Crews drop an 11.5 kg battery into a drone many times a day, and at each narrow end of the pack one such part must lead its two corners in and then hold them against about 120 N of side load. The pack measures 103.5 × 252.5 mm with 18 mm corner radii; from its middle, a flat bracket lies at each end from y = 139 out to y = 183, with 4.5 mm holes at y = 163 and 177 that are offset 10.25 mm towards the aircraft's nose, so to opposite hands as seen from the pack. The pack stands 37 mm above the bracket's face, the place is open to splashes, and 400 are needed a year.

A curved jaw with a flared mouth would need a mould of its own for 400 pieces a year, so I print it in PA12, which is tough and shrugs off splashes.

The jaw follows the pack's end and wraps 20 mm along each side. It is 18 mm high with a 6 mm wall. The lower 8 mm fit with 0.3 mm of play; over the upper 10 mm the mouth opens by 3.5 mm, so a pack lowered slightly off its place finds its way in. The wall is still 2.5 mm thick at the rim.

A 4 mm flange reaches out over the bracket, and two 3 mm ribs brace the jaw against it, since the side load pushes the jaw outward. The flange has four holes where two are used. The same piece therefore serves both sides, although the bracket's holes are offset to opposite hands.

CAD program (build123d, mm):

```python
"""Battery guide."""

from collections import namedtuple
from functools import cache
from itertools import product as pairs
from math import radians, sin, tan
from build123d import *

CORNER_Y = 170
ARM_Z = 522  # the middle of beams and arms
BEAM_H = 60
BATTERY = (103.5, 252.5, 336)
BATTERY_FRONT = 124.5
BATTERY_R, GUIDE_PLAY, GUIDE_WALL, GUIDE_H, GUIDE_LEAD, GUIDE_FLARE, GUIDE_FLANGE = 18, 0.3, 6, 18, 10, 3.5, 4
SHEET, BEND_R = 2.28, 2.5
HANGER_SHEET, HANGER_BEND_R = 4.76, 6  # the hangers' flanges carry the pack through a landing
HANGER_X = 166
HANGER_Y = 128
HANGER_W = 56
HANGER_BOTTOM = 236
HANGER_SCREW_Y = 7
TRAY_SCREWS_X = (-18, 18)
TRAY_SCREW_Z = 244
DECK_HALF = 184
FRAME_TOP = ARM_Z + BEAM_H / 2
UP = (0, 0, 1)
SUB = Mode.SUBTRACT


def outline(corners, plane=Plane.XY):
    """A closed wire through corners (x, y) or (x, y, radius)."""
    points, ends, edges = [Vector(*c[:2]) for c in corners], [], []
    for k, corner in enumerate(corners):
        p, r = points[k], corner[2] if len(corner) > 2 else 0
        back, on = (points[k - 1] - p).normalized(), (points[(k + 1) % len(points)] - p).normalized()
        half = radians(back.get_angle(on)) / 2
        ends.append((p + back * (r / tan(half)), p + (back + on).normalized() * (r / sin(half) - r), p + on * (r / tan(half))) if r else (p,))
    for k, end in enumerate(ends):
        if len(end) == 3:
            edges.append(Edge.make_three_point_arc(*end))
        if (ends[(k + 1) % len(ends)][0] - end[-1]).length > 1e-6:
            edges.append(Edge.make_line(end[-1], ends[(k + 1) % len(ends)][0]))
    return plane.from_local_coords(Wire(edges))


def shape(corners, plane=Plane.XY):
    return Face(outline(corners, plane))


def window(x0, x1, y0, y1, r):
    return [(x0, y0, r), (x1, y0, r), (x1, y1, r), (x0, y1, r)]


def rod(at, along, d, length, end_d=None):
    plane = Plane(at, z_dir=along)
    return Solid.make_cone(d / 2, end_d / 2, length, plane) if end_d else Solid.make_cylinder(d / 2, length, plane)


def prism(corners, plane, length):
    return Solid.extrude(shape(corners, plane), plane.z_dir * length)


def level(z):
    return Plane.XY.offset(z)


Sheet = namedtuple("Sheet", "base holes windows folds thick radius", defaults=((), (), SHEET, BEND_R))
Fold = namedtuple("Fold", "at out up width height holes", defaults=((),))
HANGER_DROP, HANGER_BACK = FRAME_TOP + HANGER_SHEET, HANGER_Y + HANGER_SHEET
HANGER = Sheet([(-HANGER_W / 2, HANGER_BACK + HANGER_BEND_R), (HANGER_W / 2, HANGER_BACK + HANGER_BEND_R), (HANGER_W / 2, DECK_HALF - 1, 3), (-HANGER_W / 2, DECK_HALF - 1, 3)],
               [(0, CORNER_Y + side * HANGER_SCREW_Y, 4.5) for side in (-1, 1)],
               folds=[Fold((0, HANGER_Y), (0, -1), -1, HANGER_W, HANGER_DROP - HANGER_BOTTOM,
                           [*((x, HANGER_DROP - TRAY_SCREW_Z, 4.5) for x in TRAY_SCREWS_X), *((0, z, 20) for z in range(60, 261, 40))])], thick=HANGER_SHEET, radius=HANGER_BEND_R)
BATTERY_X = BATTERY_FRONT + BATTERY[0] / 2
HANGER_OFF = BATTERY_X - HANGER_X


def round_battery(gap, z):
    x, y = BATTERY[0] / 2 + gap, BATTERY[1] / 2 + gap
    return outline(window(-x, x, -y, y, BATTERY_R + gap), level(z))


def guide_jaws():
    mouth = [round_battery(GUIDE_PLAY, 0), round_battery(GUIDE_PLAY, GUIDE_H - GUIDE_LEAD), round_battery(GUIDE_PLAY + GUIDE_FLARE, GUIDE_H)]
    with BuildPart() as jaws:
        extrude(Face(round_battery(GUIDE_PLAY + GUIDE_WALL, 0)), GUIDE_H, dir=UP)
        add(Solid.make_loft(mouth, True), mode=SUB)
        split(bisect_by=Plane.XZ.offset(BATTERY_R + 2 - BATTERY[1] / 2), keep=Keep.BOTTOM)
    return jaws.part


@cache
def make_battery_guide():
    half, back = HANGER_OFF + 7, BATTERY[1] / 2 + GUIDE_PLAY + GUIDE_WALL
    with BuildPart() as part:
        add(guide_jaws())
        add(prism([(-half, back - 1), (half, back - 1), (half, DECK_HALF - 1, 4), (-half, DECK_HALF - 1, 4)], Plane.XY, GUIDE_FLANGE))
        add([prism([(back - 1, 0), (back + 24, 0), (back + 24, GUIDE_FLANGE), (back - 1, GUIDE_H - 2)], Plane.YZ.offset(x), 3) for x in (-half, half - 3)])
        add([rod((side * HANGER_OFF, y, 0), UP, d, GUIDE_FLANGE) for side, (x, y, d) in pairs((-1, 1), HANGER.holes)], mode=SUB)
    return part.part


result = make_battery_guide()
```
